- Draws interchangeable adapter tips onto the nose of a handheld microscope, by finger and thumb, without tools.
- Tip tail: M11.5 x 0.5 external thread. Its end seats on the front of a collar on the nose.
- Collar: 10.4 mm in diameter and 1.6 mm wide. The nut pulls against its rear face.
- Behind the collar the nose is 9.7 mm in diameter for 11 mm, up to the front of a 14 mm barrel.
- With no tip fitted, the nut must slide back clear of the collar, and it can never come off.
- It goes on from the nose's rear, before the barrel.
- Gloves, dust, -10 to 40 °C; 4,000 a year.

The nut has to grip, slide and run on a fine thread, so it is free-cutting brass C360 with dark nickel plating. It is turned from drawn bar that already has 36 grooves, 0.25 mm deep, along it.

At 8.5 mm long, it leaves the collar 2.5 mm clear when it rests against the barrel. A rear flange 1.4 mm thick has a 9.8 mm bore. That slides on the 9.7 mm stem but catches the 10.4 mm collar by 0.3 mm all round, and so keeps the nut captive.

The thread is 6 mm long, with plain bore behind it for run-out. About 5 mm engages the tip, or ten turns. An 11.9 mm mouth leads the fine thread on. At 13 mm outside, the nut stays within the barrel's diameter.

The model, in CadQuery:

```python
"""Tip nut."""

import cadquery as cq

NUT_D = 13
NUT_L = 8.5
NUT_RIBS = 36
NUT_BORE = 9.8
NUT_FLANGE = 1.4
NUT_MOUTH = 11.9
NUT_THREAD, NUT_THREAD_L, FINE_PITCH = 11.5, 6, 0.5
RIB_DEPTH = 0.25
NUT = [(NUT_D / 2 - 0.3, 0), (NUT_D / 2, 0.3), (NUT_D / 2, NUT_L - 0.5), (NUT_D / 2 - 0.5, NUT_L)]
BORE = [
    (NUT_BORE / 2, NUT_L),
    (NUT_BORE / 2, NUT_L - NUT_FLANGE),
    ((NUT_THREAD - FINE_PITCH) / 2, NUT_L - NUT_FLANGE),
    ((NUT_THREAD - FINE_PITCH) / 2, NUT_THREAD_L),
    (NUT_THREAD / 2, NUT_THREAD_L),
    (NUT_THREAD / 2, (NUT_MOUTH - NUT_THREAD) / 2),
    (NUT_MOUTH / 2, 0),
]

grooves = (
    cq.Workplane("XY")
    .polarArray(NUT_D / 2, 180 / NUT_RIBS, 360, NUT_RIBS)
    .polygon(4, 2 * RIB_DEPTH)
    .extrude(NUT_L)
)

nut = (
    cq.Workplane("XZ")
    .polyline(NUT + BORE)
    .close()
    .revolve(360, (0, 0, 0), (0, 1, 0))
    .cut(grooves)
)

result = nut
```
